This part carries a rod-type electric actuator on its machine, and 500 are needed a year for dry indoor use. Measured from the part's middle, the machine's plate behind it has M5 threads at x = ±41 mm and y = 0 and ±67 mm, and their screws must be reached from the front. In front stands a housing 65 x 145 mm, centred on the same point; its M4 screws arrive at x = ±28, y = ±68 mm and reach 5.5 mm past its rear face, and two 4 mm dowels stand out 4 mm at x = -14, y = ±68 mm. The actuator pushes or pulls along a line at x = 0, y = -34.5 mm, with up to 2.46 kN when its motor stalls, and nothing may stand out behind the rear face.

Pull is the hard case, because it draws the housing's screws away from the machine. The lower two take 2,457 × 102.5 / 136 / 2 = 926 N each, 13 mm inside the M5 screws. A strip 20 mm wide and 7 mm thick, less the 4 mm thread, has 16 × 7² / 6 = 131 mm³, so it sees about 92 MPa. Aluminium 6061-T6 bears that with a wide margin.

The M4 threads are cut in the plate itself. At 7 mm thick, it keeps the screw ends 1.5 mm short of the rear face. The width of 94 mm leaves 6 mm from the M5 centres to the edge, and their heads clear the housing. The height matches the housing's 145 mm.

It is milled from flat bar, with all holes and the outline cut from one side so that they keep their places to each other. The dowel holes are 4.03 mm, so the plate slips on. Edges are broken 0.3 mm and the part is anodised.

The part in FreeCAD (millimetres):

```python
"""Rear flange.

The origin lies on the rear face, on the line along which the actuator pushes: 34.5 mm below the part's middle. y points up and z forward.
"""

import FreeCAD as App
import Part
from FreeCAD import Vector

AXIS_Z = 38
CLEAR = {4: 4.5, 5: 5.5, 6: 6.6}  # ISO 273 medium
EDGE = 0.3
DOWEL_D = 4
DOWEL_X = 14
DOWEL_PLAY = 0.03
CASE_H = 145
CASE_MID = CASE_H / 2 - AXIS_Z
CASE_SCREW_X, CASE_SCREW_Y = 56, 136
FLANGE_W, FLANGE_T, FLANGE_R = 94, 7, 1
MOUNT_X, MOUNT_Y = 82, 67


def corners(width, height, mid=0):
    return [(x * width / 2, mid + y * height / 2) for x, y in ((1, 1), (-1, 1), (-1, -1), (1, -1))]


CASE_SCREWS = corners(CASE_SCREW_X, CASE_SCREW_Y, CASE_MID)
MOUNTS = [(x * MOUNT_X / 2, CASE_MID + y * MOUNT_Y) for x in (1, -1) for y in (x, 0, -x)]
FRONT_DOWELS = [(DOWEL_X, CASE_MID + y * CASE_SCREW_Y / 2) for y in (1, -1)]
REAR_DOWELS = [(-x, y) for x, y in FRONT_DOWELS]


def rims(part, z, *diameters):
    """The circular edges of those diameters that lie at z."""
    return [e for e in part.Edges
            if isinstance(e.Curve, Part.Circle) and abs(e.Curve.Center.z - z) < 1e-6
            and any(abs(2 * e.Curve.Radius - d) < 1e-6 for d in diameters)]


def end_edges(part, z):
    """The edges of the plain plate that lie at z."""
    return [e for e in part.Edges if abs(e.CenterOfMass.z - z) < 1e-6]


def countersunk(x, y, radius, sink_radius):
    """A through hole with a 90 degree countersink in the front face."""
    bore = Part.makeCylinder(radius, FLANGE_T, Vector(x, y, 0))
    sink = Part.makeCone(sink_radius, 0, sink_radius, Vector(x, y, FLANGE_T), Vector(0, 0, -1))
    return bore.fuse(sink)


flange = Part.makeBox(FLANGE_W, CASE_H, FLANGE_T, Vector(-FLANGE_W / 2, CASE_MID - CASE_H / 2, 0))
flange = flange.makeFillet(FLANGE_R, end_edges(flange, FLANGE_T / 2))
flange = flange.makeChamfer(EDGE, end_edges(flange, 0) + end_edges(flange, FLANGE_T))

holes = [countersunk(x, y, CLEAR[5] / 2, CLEAR[5] / 2 + EDGE) for x, y in MOUNTS]
holes += [countersunk(x, y, 4 / 2, 4 / 2 + EDGE) for x, y in CASE_SCREWS]  # M4
holes += [countersunk(x, y, (DOWEL_D + DOWEL_PLAY) / 2, DOWEL_D / 2 + EDGE) for x, y in REAR_DOWELS]
flange = flange.cut(holes).removeSplitter()
flange = flange.makeChamfer(EDGE, rims(flange, 0, CLEAR[5], 4, DOWEL_D + DOWEL_PLAY))

result = flange
Part.show(result)
```
